A robot's cables pass through the middle of its shoulder drive. Something has to keep them off the motor's spinning hollow shaft.

- Datum: the outer face of the reducer's slow output. Inward from it is a seat, 47 mm in diameter and 20 deep, then a 49 mm bore. The part is fixed here and turns with the output. It is inserted from the motor's side.
- From 30 mm on, it passes through a 50 mm bore in reducer input and motor shaft, which turn at up to 3,700 rpm. The motor's shaft ends at 305 mm, its case at 306. On the case's end lies a fixed bracket that reaches in to 14 mm from the axis. The leads are strapped to it 12 mm beyond the case, in a bundle 29 mm across on the axis.
- Inside lie eight leads: one of 10 mm, three of 8 and four of 6. A plug 27 mm across must pass beside the other seven.
- The leads twist and rub at both ends.
- Yearly need: 300.

The 50 mm bore outside and the plug inside leave only a few millimetres, so this is a thin tube. I take 48 mm outside, which leaves 1 mm all round to the spinning shaft, and 42 mm inside. The eight leads fill about 340 of 1,385 mm², a quarter, and the plug has room beside the rest.

One end is turned to 46.96 mm for 20 mm. It slides into the output's seat and is glued there, and the small step to 48 mm stops it at the right depth. Tilted in the seat's 0.04 mm of play, its free end would stray 0.6 mm toward the shaft, so it is pressed square against that step until the glue has set. The tube ends at 305 mm, level with the motor's shaft and 1 mm short of the fixed bracket, under which it turns. It covers the shaft's whole bore, and the strap beyond holds the leads in the middle, off the shaft's open end.

It carries only the cables' rubbing, so drawn aluminium tube is enough: faced to length and turned at the seat. Both ends have 0.9 mm chamfers inside and out, because a sharp edge would cut into the twisting leads.

CAD program (build123d, mm):

```python
"""Shoulder tube."""

import math
from typing import NamedTuple
from build123d import *

SLIP = 0.04


class Bolts(NamedTuple):
    """A pattern of screws: the thread, and the places on the face that they enter."""
    m: int
    spots: tuple


def polar(radius, degrees):
    return radius * math.cos(math.radians(degrees)), radius * math.sin(math.radians(degrees))


def bolt_circle(m, pcd, count, start=None):
    start = 180 / count if start is None else start
    return Bolts(m, tuple(polar(pcd / 2, start + k * 360 / count) for k in range(count)))


def outline(corners, at=Location()):
    """A sketch through corners (u, v) or (u, v, radius), on the face at."""
    with BuildSketch() as sketch:
        Polygon(*[c[:2] for c in corners], align=None)
        for u, v, radius in (c for c in corners if len(c) == 3):
            fillet(sketch.vertices().sort_by_distance((u, v, 0))[0], radius)
    face = sketch.face()
    return at * (face if face.normal_at().Z > 0 else -face)


def chamfered(profile, edge):
    """A half section with its square outer corners broken."""
    turn = sum(a[0] * b[1] - a[1] * b[0] for a, b in zip(profile, profile[1:] + profile[:1]))
    out = []
    for before, here, after in zip(profile[-1:] + profile[:-1], profile, profile[1:] + profile[:1]):
        a, b = Vector(before[:2]) - Vector(here[:2]), Vector(after[:2]) - Vector(here[:2])
        if len(here) == 2 and here[0] and abs(a.dot(b)) < 1e-9 and b.cross(a).Z * turn > 0 and min(a.length, b.length) > 2.5 * edge:
            out += [tuple(Vector(here) + side.normalized() * edge)[:2] for side in (a, b)]
        else:
            out.append(here)
    return out


def turned(profile, at=Location(), edge=0, mode=Mode.ADD):
    """Revolves a half section of (diameter, z) corners about the z of at."""
    half = [(c[0] / 2, *c[1:]) for c in profile]
    section = outline(chamfered(half, edge) if edge else half, at * Plane.XZ.location)
    return revolve(section, Axis(at), mode=mode)


def rod(*steps, bore=0):
    """The half section of a stepped round piece from (diameter, z from, z to) steps."""
    return [(bore, steps[0][1]), *(p for d, a, b in steps for p in ((d, a), (d, b))), (bore, steps[-1][2])]


class Servo(NamedTuple):
    """The flange face is z = 0 and the shaft points to +z."""
    square: float
    length: float
    flange: float
    pilot: float
    bolts: Bolts
    shaft: float
    reach: float
    bore: float
    key: tuple  # middle, width, length
    sockets: tuple  # mouth and thread of the power socket, M23, then of the encoder's, M17: neither takes the other's plug
    shoulder: float
    end_screw: Bolts = None


def side_sockets(z, way):
    return tuple((Plane((82, y, z), x_dir=(1, 0, 0), z_dir=(0, 0, way)).location, m) for y, m in ((-18, 23), (18, 17)))


FLANGE_130 = bolt_circle(8, 145, 4)
MOTOR_2 = Servo(130, 198, 12, 110, FLANGE_130, 60, 46, 50, (22, 8, 28), side_sockets(-153, -1), 60)  # hollow shaft
REAR_GAP = 1
GUARD_SEAT, GUARD_SEAT_L = 47, 20  # this tube's seat in the reducer's output: its diameter and depth
CARRIER_Y = 151
MOTOR_2_Y = 43
GUARD_TUBE = 48, 42  # the eight leads fill 25% of it, and a plug passes beside the other seven
length = CARRIER_Y - MOTOR_2_Y + MOTOR_2.length

with BuildPart() as tube:
    turned(rod((GUARD_SEAT - SLIP, 0, GUARD_SEAT_L), (GUARD_TUBE[0], GUARD_SEAT_L, length - REAR_GAP), bore=GUARD_TUBE[1]), edge=0.9)

result = tube.part
```
